Coolant at 50 bar reaches a spindle through this fixed body, from a G1/4 hose behind to a sealing plunger inside, and leakage must run down a 1/8 inch hose. Rearwards from its seat, the rear cover has a 25.98 mm pilot to 3 mm, a 19 mm collar to 13 mm and four M3 threads on a 41 mm circle; a 24 mm slinger spins at 14 to 16 mm; and the plunger, with a 21.7 mm flange at 40 to 47 mm and a 9.96 mm stem with O-ring to 58.9 mm, moves 0.4 mm forwards against a 21.5 mm spring to be seated at 30 mm, kept from turning by a keyway on top. Pressure on the stem pulls the body off the cover with 393 N, an electrical socket begins 24.5 mm beside the axis, 123 mm of length is free, and 300 are built yearly.

Nearly all the work here is boring, drilling and threading, so I choose C360 brass, which cuts freely, and nickel plate it against the coolant.

A 26 mm chamber fits the cover's pilot and leaves 1 mm round the slinger. A 22 mm bore holds spring and plunger flange, with a groove for the retaining ring that seats the spring, and its floor at 47 mm stops the plunger. A 10 mm bore guides the stem; its mouth tapers from 11 mm so the O-ring enters uncut. This bore ends at 60.5 mm, just past the stem, and the 15.5 mm deep hose port makes the length 76 mm.

The flange is 48 mm across, 0.5 mm clear of the socket, and gives the leak port 11 mm of depth. At 14 mm thick it leaves 2.1 mm either side of that port's thread. Four M3 screws carry about 98 N each. An M4 guide screw on top enters the plunger's keyway.

The part in build123d (millimetres):

```python
"""Union body."""

from collections import namedtuple
from math import cos, radians, sin, tan
from build123d import *

UNION_D = 33
UNION_L, GUIDE_AT, GUIDE_R = 76, 43, 16
BACK_ANGLES = range(45, 360, 90)
DRAIN = 270
UNION_FLANGE_D = 48
UNION_FLANGE_T = 14
UNION_CIRCLE = 41
CHAMBER_D = 26
PLUNGER_D = 10
PLUNGER_FLOOR = 47
SPRING_BORE = 22
RETAINER_AT = 29
RETAINER = (18.6, 23, 1)
DOWN = (Align.CENTER, Align.CENTER, Align.MAX)
Groove = namedtuple("Groove", "mouth root z width ramp", defaults=(0,))  # two diameters, its middle, its width and the length of each sloped side
Holes = namedtuple("Holes", "name mouths d depth tap point sink", defaults=(None, 140, 0))  # tap: (diameter, pitch, depth)


def polar(d, angle, z=0):
    return Vector(d / 2 * cos(radians(angle)), d / 2 * sin(radians(angle)), z)


def fore(circle, angles, z=0):
    """Mouths of holes in a face that looks forwards."""
    return [Plane(polar(circle, a, z), z_dir=(0, 0, -1)) for a in angles]


def aft(circle, angles, z, x=0, y=0):
    """Mouths of holes in a face that looks rearwards."""
    return [Plane(polar(circle, a, z) + (x, y, 0), z_dir=(0, 0, 1)) for a in angles]


def rim(d, angles, *stations):
    """Mouths of radial holes."""
    return [Plane(polar(d, a, z), z_dir=polar(2, a)) for a in angles for z in stations]


def chamfered(rows):
    """The corners (radius, z) of a turned outline."""
    corners, points = [Vector(d / 2, z) for d, z, *_ in rows], []
    for k, (corner, row) in enumerate(zip(corners, rows)):
        sides = corners[k - 1], corners[(k + 1) % len(rows)]
        points += [corner + (side - corner).normalized() * row[2] for side in sides] if row[2:] else [corner]
    return [(p.X, p.Y) for p in points]


def turned(outside, inside=None, grooves=()):
    """Revolves the half section between two outlines, and cuts its grooves."""
    inside = inside or [(0, outside[0][1]), (0, outside[-1][1])]
    with BuildSketch(Plane.XZ) as section:
        Polygon(*chamfered(outside + inside[::-1]), align=None)
        for g in grooves:
            half = (g.mouth / 2, g.width / 2 + g.ramp), (g.root / 2, g.width / 2)
            Polygon(*[(r, g.z - side * w) for side in (1, -1) for r, w in half[::side]], align=None, mode=Mode.SUBTRACT)
    revolve(section.sketch, Axis.Z)


def drilled(*patterns):
    """Cuts holes with their drill points and threads."""
    for h in patterns:
        with Locations(*h.mouths):
            Cylinder(h.d / 2, h.depth, align=DOWN, mode=Mode.SUBTRACT)
            if h.tap:
                Cylinder(h.tap[0] / 2, h.tap[2], align=DOWN, mode=Mode.SUBTRACT)
            if h.sink:
                Cone(0, h.sink / 2, h.sink / 2, align=DOWN, mode=Mode.SUBTRACT)
            if h.point < 180:
                with Locations((0, 0, -h.depth)):
                    Cone(0, h.d / 2, h.d / 2 / tan(radians(h.point / 2)), align=DOWN, mode=Mode.SUBTRACT)


def plain(d, length, edge=0.3):
    return [(d, 0, edge), (d, length, edge)]


UNION_OUT = [*plain(UNION_FLANGE_D, UNION_FLANGE_T), (UNION_D, UNION_FLANGE_T), (UNION_D, UNION_L, 1)]  # the flange keeps the leak port at the bottom
UNION_IN = [(CHAMBER_D, 0, 0.5), (CHAMBER_D, 20), (SPRING_BORE, 24), (SPRING_BORE, PLUNGER_FLOOR),
            (PLUNGER_D + 1, PLUNGER_FLOOR), (PLUNGER_D, PLUNGER_FLOOR + 0.9), (PLUNGER_D, UNION_L)]
RETAINER_GROOVE = Groove(SPRING_BORE, RETAINER[1], RETAINER_AT + 0.55, 1.1)
UNION_PORT = Holes("G1/4 coolant port", aft(0, [0], UNION_L), 11.8, 15.5, (13.16, 1.337, 12.5), 180)  # ISO 228
GUIDE_HOLES = [Holes("spot face", rim(UNION_D, [90], GUIDE_AT), 7.5, UNION_D / 2 - GUIDE_R, point=180), Holes("M4 for the guide screw", rim(UNION_D, [90], GUIDE_AT), 3.3, 11, (4, 0.7, 9.5))]
LEAK_HOLE = Holes("Rp1/8 leak port", rim(UNION_FLANGE_D, [DRAIN], UNION_FLANGE_T / 2), 8.8, 16, (9.73, 0.907, 14), 118)  # ISO 7-1
UNION_HOLES = Holes("screw holes", fore(UNION_CIRCLE, BACK_ANGLES), 3.4, UNION_FLANGE_T + 1)

with BuildPart() as body:
    turned(UNION_OUT, UNION_IN, [RETAINER_GROOVE])
    drilled(UNION_PORT, *GUIDE_HOLES, LEAK_HOLE, UNION_HOLES)

result = body.part
```
